We need the left side skin, as seen from the front, of a robot's upper body. Distances are outward from the middle plane, y is to the rear and heights are from the floor.

The outside blends from round to a rounded square: 238 mm out at height 356, 191 at 636 and 205 from 916 up. Front and back panels meet it at 153 out. Two doors reach 171 out, at heights 377 to 646 and 680 to 885, and need a 2 mm gap. Its top edge is at 967, falling forward of y = 85 at a slope of 0.226. Ribs of the roof reach 9 mm down behind that edge at y = -80, 80 and 110, 0.3 mm from the wall.

An aluminium frame stands inside, outer face at 172. It has slots 14 long and 8.4 high at y = ±110, height 835, and M4 threads at heights 480, 740 and 835: on its front face (y = -137.5, 160 out) and its rear face (y = 150, 146 out).

A light strip on the frame at height 663 must shine through to a 30 mm high lens, 2 mm thick. A second strip at that height, inside the front corner, lights the lens there. A small scanner with a 34 mm head screws on at 203 out, y = ±27, height 830. A hood with a lamp inside covers it from 218 out, with screws at (y -26, 871) and (26, 887). People push here with 130 N. 1,500 a year.

A large double-curved skin with many fixing points is work for a mould, so it is ABS with a 3 mm wall. Everything on it is arranged to release in one sideways pull.

Six bosses reach in to the frame. The two upper ones are longer and enter its slots, so the shell hangs by itself while it is screwed. The other four bear on the frame and carry a push. The highest of them stand at 740, so near the top edge the roof's ribs back the wall. Six lugs take the M4 screws from front and back. Their holes are open slots, because a closed hole across the pull would need a sliding core. The front lugs place the shell, and the long rear ones flex to suit.

A groove 1.1 mm deep holds the lens. Behind it, 19 holes of 8 mm at 16.5 mm pitch let the light through and leave webs between them, and a slot lights the front corner. The scanner's plinth is moulded on, with a 36 mm hole for its head and a small one for the lamp's lead.

The part in FreeCAD (millimetres):

```python
"""Left shell, as seen from the front: drawn as its right twin, then mirrored to negative x."""

import math

import FreeCAD as App
import Part
from FreeCAD import Vector

WALL = 3  # moulded shells
SEAM = 0.3  # each shell stands this far back from a joint line
TAPE = 0.1  # adhesive film under lenses and trim
DRAFT, LEAST_DRAFT = math.tan(math.radians(1)), math.tan(math.radians(0.6))
SHEET = 2.5  # decks and frames: steel in the base and aluminium higher up, which keeps the centre of mass low
CLEAR = {3: 3.4, 4: 4.5, 5: 5.5, 6: 6.6, 8: 9}  # clearance holes, ISO 273 medium
PILOT, BOSS = 3.2, 7.8  # for 3.9 mm thread-forming screws
FOOT_R = 238
FOOT_Z = 356
SKIN = [
    (300, 245, 247, 245, 2.0),
    (356, FOOT_R, FOOT_R, FOOT_R, 2.0),
    (412, 226, 223, 227, 2.45),
    (468, 213, 208, 215, 3.2),
    (524, 202, 197, 206, 4.25),
    (580, 195, 191, 201, 5.3),
    (636, 191, 189, 198, 5.9),
    (692, 192, 189, 198, 6.0),
    (748, 197, 189, 199, 6.0),
    (804, 201, 189, 201, 6.0),
    (860, 204, 189, 202, 6.0),
    (916, 205, 189, 203, 6.0),
    (972, 205, 189, 203, 6.0),
    (1028, 205, 189, 203, 6.0),
]
SEAM_X = 153
RIM_Z, KINK_Y, RIM_SLOPE = 967, 85, 0.226  # the rim is level behind the kink and falls toward the doors
BELT_Z = 663
BELT_H = 30
BELT_T = 2
LED_PITCH, LED_HOLE, CORNER_SLOT = 16.5, 8, (-157, 10)  # the slot lights the front corner: its end and height
DOOR_X, DOOR_GAP = 171, 2
DOOR_WAIST = [(DOOR_X, BELT_H / 2 + DOOR_GAP), (54, BELT_H / 2 + DOOR_GAP), (15, 31)]  # from the belt's middle
LOWER_DOOR = [(50, 373), (130, 377), (DOOR_X, 377, 6), *[(x, BELT_Z - h) for x, h in DOOR_WAIST]]  # the outer 40 mm of its lower edge are level, to swing over the shell
UPPER_DOOR = [*[(x, BELT_Z + h) for x, h in DOOR_WAIST[::-1]], (DOOR_X, 884.5, 6), (130, 885.5), (72, 899, 4), (59, 877, 7), (13, 886)]  # the outer 40 mm of its top edge are flatter, to swing under the shell
POD_ROOT, POD_TIP = (190, 66, 779), (249, 49, 789)  # x, half width, bottom
POD_SPLIT_X = 218
POD_SKEW = 0.3
POD_SHOULDER, POD_PITCH = (246, 878), 56  # its edge at y = 0, and its slope in degrees
POD_CHIN = (240, 785)
POD_SCANNER_Z, POD_SCANNER_SEAT, POD_SCANNER_Y = 830, 203, 27
POD_SCREWS = [(y, POD_SHOULDER[1] + 1 + POD_SKEW * y) for y in (-26, 26)]
LUG_SEAT = 8
FRAME_X = 172
FRAME_Y = (-135, 150)
SHELF_X = FRAME_X - SHEET
JAMB_Y = FRAME_Y[0] - SHEET
SHELL_LEVELS = (480, 740, 835)
SHELL_BOSS_Y = 110
FRONT_LUG_X, REAR_LUG_X = 160, 146


def slab(x=(-400, 400), y=(-400, 400), z=(0, 1100)):
    return Part.makeBox(x[1] - x[0], y[1] - y[0], z[1] - z[0], Vector(x[0], y[0], z[0]))


def placed(shape, at, rotation):
    return shape.transformed(App.Placement(Vector(*at), rotation).toMatrix())


def outline(points):
    """A flat face through corners (x, y), or (x, y, radius) where they are rounded."""
    corners = [Vector(p[0], p[1], 0) for p in points]
    ends, arcs = [], []
    for k, (point, at) in enumerate(zip(points, corners)):
        if len(point) < 3:
            ends.append((at, at))
            arcs.append(None)
            continue
        back = (corners[k - 1] - at).normalize()
        on = (corners[(k + 1) % len(corners)] - at).normalize()
        half = back.getAngle(on) / 2
        reach = point[2] / math.tan(half)
        middle = at + (back + on).normalize() * (point[2] / math.sin(half) - point[2])
        ends.append((at + back * reach, at + on * reach))
        arcs.append(Part.Arc(ends[-1][0], middle, ends[-1][1]).toShape())
    edges = []
    for arc, a, b in zip(arcs, ends, ends[1:] + ends[:1]):
        if arc:
            edges.append(arc)
        if (a[1] - b[0]).Length > 1e-6:
            edges.append(Part.LineSegment(a[1], b[0]).toShape())
    return Part.Face(Part.Wire(edges))


def oblong(x, y, r):
    return outline([(x[0], y[0], r), (x[1], y[0], r), (x[1], y[1], r), (x[0], y[1], r)])


def mirrored(half):
    """A whole outline from its right half."""
    return half + [(-p[0], *p[1:]) for p in half[::-1]]


YZ = App.Rotation(Vector(0, 1, 0), Vector(0, 0, 1), Vector(1, 0, 0))
XZ = App.Rotation(Vector(1, 0, 0), 90)


def along_x(face, start, end):
    """A face drawn in (y, z), run from x = start to end."""
    return placed(face, (start, 0, 0), YZ).extrude(Vector(end - start, 0, 0))


def along_y(face, start, end):
    """A face drawn in (x, z), run from y = start to end."""
    return placed(face, (0, start, 0), XZ).extrude(Vector(0, end - start, 0))


def along_z(face, start, end):
    return face.translated(Vector(0, 0, start)).extrude(Vector(0, 0, end - start))


def rod(at, way, d, length):
    return Part.makeCylinder(d / 2, length, Vector(*at), Vector(*way))


def screw_boss(at, way, length=60):
    """A drafted boss whose free end lies at the point, growing along way into its wall."""
    return Part.makeCone(BOSS / 2, BOSS / 2 + length * DRAFT, length, Vector(*at), Vector(*way))


def screw_pilot(at, way, depth):
    return Part.makeCone(PILOT / 2, PILOT / 2 - (depth + 1) * LEAST_DRAFT, depth + 1, Vector(*at) - Vector(*way), Vector(*way))


def skin_point(angle, z, half, front, back, fullness, inset=0.0):
    c, s = math.cos(angle), math.sin(angle)
    depth = back if s > 0 else front
    r = (abs(c / half) ** fullness + abs(s / depth) ** fullness) ** (-1 / fullness)
    normal = Vector(
        math.copysign(abs(r * c / half) ** (fullness - 1) / half, c),
        math.copysign(abs(r * s / depth) ** (fullness - 1) / depth, s),
        0,
    ).normalize()
    return Vector(r * c, r * s, z) - normal * inset


def section(z, row, inset=0.0):
    points = [skin_point(math.radians(90 + 7.5 * k), z, *row, inset) for k in range(48)]
    curve = Part.BSplineCurve()
    curve.interpolate(Points=points, PeriodicFlag=True, Parameters=[float(k) for k in range(49)])
    return Part.Wire([curve.toShape()])


def skin(inset=0.0):
    """The body's outer shape, or what lies inset inside it."""
    return Part.makeLoft([section(row[0], row[1:], inset) for row in SKIN], True, False, False, 8)


def under_rim(lift=0.0):
    top = RIM_Z + lift
    return along_x(outline([(-400, 0), (400, 0), (400, top), (KINK_Y, top), (-400, top - (400 + KINK_Y) * RIM_SLOPE)]), -400, 400)


def door_openings():
    return [along_y(outline(mirrored(half)).makeOffset2D(DOOR_GAP, join=2), -300, -125) for half in (LOWER_DOOR, UPPER_DOOR)]


def lug(seat=LUG_SEAT):
    """A foot that reaches from a wall at +y to a screw at the origin, drafted on every face; it bears as far out as seat."""
    slot = [(-2.4, -8), (-2.25, 2.25, 2.2), (2.25, 2.25, 2.2), (2.4, -8)]
    plan = [(-11, 80), (-10, -8), *slot, (10, -8), (11, 80)]
    tip, root = (WALL / 2 + LEAST_DRAFT * (y - seat + LUG_SEAT / 2) for y in (-10, 82))
    return along_z(outline(plan), -5, 5).common(along_x(outline([(-10, -tip), (82, -root), (82, root), (-10, tip)]), -20, 20))


def pod(inset=0.0):
    """The right pod's outer body, or what lies inset inside it."""
    def shield(x, half, bottom):
        half, bottom = half - inset, bottom + inset
        face = outline([(-half, bottom, half - 2), (half, bottom, half - 2), (half + 6, 1000), (-half - 6, 1000)])
        return placed(face, (x, 0, 0), YZ).OuterWire

    pitch = math.radians(POD_PITCH)
    x, z = POD_SHOULDER[0] - inset, POD_SHOULDER[1] - inset * math.tan(math.radians(45) - pitch / 2)
    lean = (POD_SHOULDER[0] - POD_CHIN[0]) / (POD_SHOULDER[1] - POD_CHIN[1])
    side = outline([(x - 160 * lean, z - 160), (x, z, 14 - inset), (x - 70, z + 70 * math.tan(pitch)), (x - 70, z - 160)])
    roof = placed(side, (0, -100, -100 * POD_SKEW), XZ).extrude(Vector(0, 200, 200 * POD_SKEW))
    return Part.makeLoft([shield(*POD_ROOT), shield(*POD_TIP)], True, True).common(roof)


def plinth(inset=0.0):
    return pod(inset).common(slab(x=(0, POD_SPLIT_X - inset))).common(under_rim(-1 - inset))


def belt_band():
    return slab(z=(BELT_Z - BELT_H / 2, BELT_Z + BELT_H / 2))


def shell_reach(y, z):
    """How far the side of the skin stands from the middle at that place."""
    low, high = next((a, b) for a, b in zip(SKIN, SKIN[1:]) if a[0] <= z < b[0])
    half, front, back, fullness = (u + (v - u) * (z - low[0]) / (high[0] - low[0]) for u, v in zip(low[1:], high[1:]))
    return half * (1 - abs(y / (back if y > 0 else front)) ** fullness) ** (1 / fullness)


POD_SCANNER_SCREWS = [(POD_SCANNER_SEAT, y, POD_SCANNER_Z) for y in (-POD_SCANNER_Y, POD_SCANNER_Y)]
SHELL_PEGS = [(y, SHELL_LEVELS[-1]) for y in (-SHELL_BOSS_Y, SHELL_BOSS_Y)]
SHELL_BOSSES = [(SHELF_X - 3 if (y, z) in SHELL_PEGS else FRAME_X, y, z) for y in (-SHELL_BOSS_Y, SHELL_BOSS_Y) for z in SHELL_LEVELS]


def side_lugs():
    """The short ones lie on the jamb and place the shell; the long ones behind the frame flex to suit it."""
    seats = ((FRONT_LUG_X, JAMB_Y - WALL / 2), (REAR_LUG_X, FRAME_Y[1] + WALL / 2))
    turn = App.Rotation(Vector(0, 0, 1), Vector(1, 0, 0), Vector(0, 1, 0))
    return [placed(lug(FRAME_X - 2 * SHEET - x), (x, y, z), turn) for x, y in seats for z in SHELL_LEVELS]


def make_right_shell():
    """It hangs in the side frame by its two upper bosses, and the other four bear on the frame."""
    bosses = [screw_boss(at, (1, 0, 0)) for at in SHELL_BOSSES + POD_SCANNER_SCREWS]
    space = slab(x=(SEAM_X + SEAM, 400), z=(FOOT_Z + SEAM, 1100)).common(under_rim()).cut(door_openings())
    shell = skin().common(space)
    shell = shell.fuse(plinth())
    shell = shell.cut(skin(WALL).fuse(plinth(WALL)).cut(bosses))
    mid_wall = skin(WALL / 2)
    shell = shell.fuse([foot.common(mid_wall) for foot in side_lugs()])
    shell = shell.cut(belt_band().cut(skin(BELT_T / 2 + TAPE)))  # groove of the belt lens
    shell = shell.cut([rod((175, k * LED_PITCH, BELT_Z), (1, 0, 0), LED_HOLE, 40) for k in range(-9, 10)])
    shell = shell.cut(along_x(oblong((-200, CORNER_SLOT[0]), (BELT_Z - CORNER_SLOT[1] / 2, BELT_Z + CORNER_SLOT[1] / 2), 3), 140, 200))
    shell = shell.cut([screw_pilot((x, y, z), (1, 0, 0), shell_reach(y, z) - x - 4) for x, y, z in SHELL_BOSSES])
    shell = shell.cut([screw_pilot(at, (1, 0, 0), POD_SPLIT_X - POD_SCANNER_SEAT - 2.5) for at in POD_SCANNER_SCREWS])
    shell = shell.cut([rod((210, y, z), (1, 0, 0), CLEAR[4], 20) for y, z in POD_SCREWS])
    shell = shell.cut([rod((210, 0, POD_SCANNER_Z), (1, 0, 0), 36, 20), rod((210, 0, 880), (1, 0, 0), 9, 20)])  # scanner head, lamp lead
    return shell.removeSplitter()


part = make_right_shell()

result = part.mirror(Vector(0, 0, 0), Vector(1, 0, 0))
Part.show(result)
```
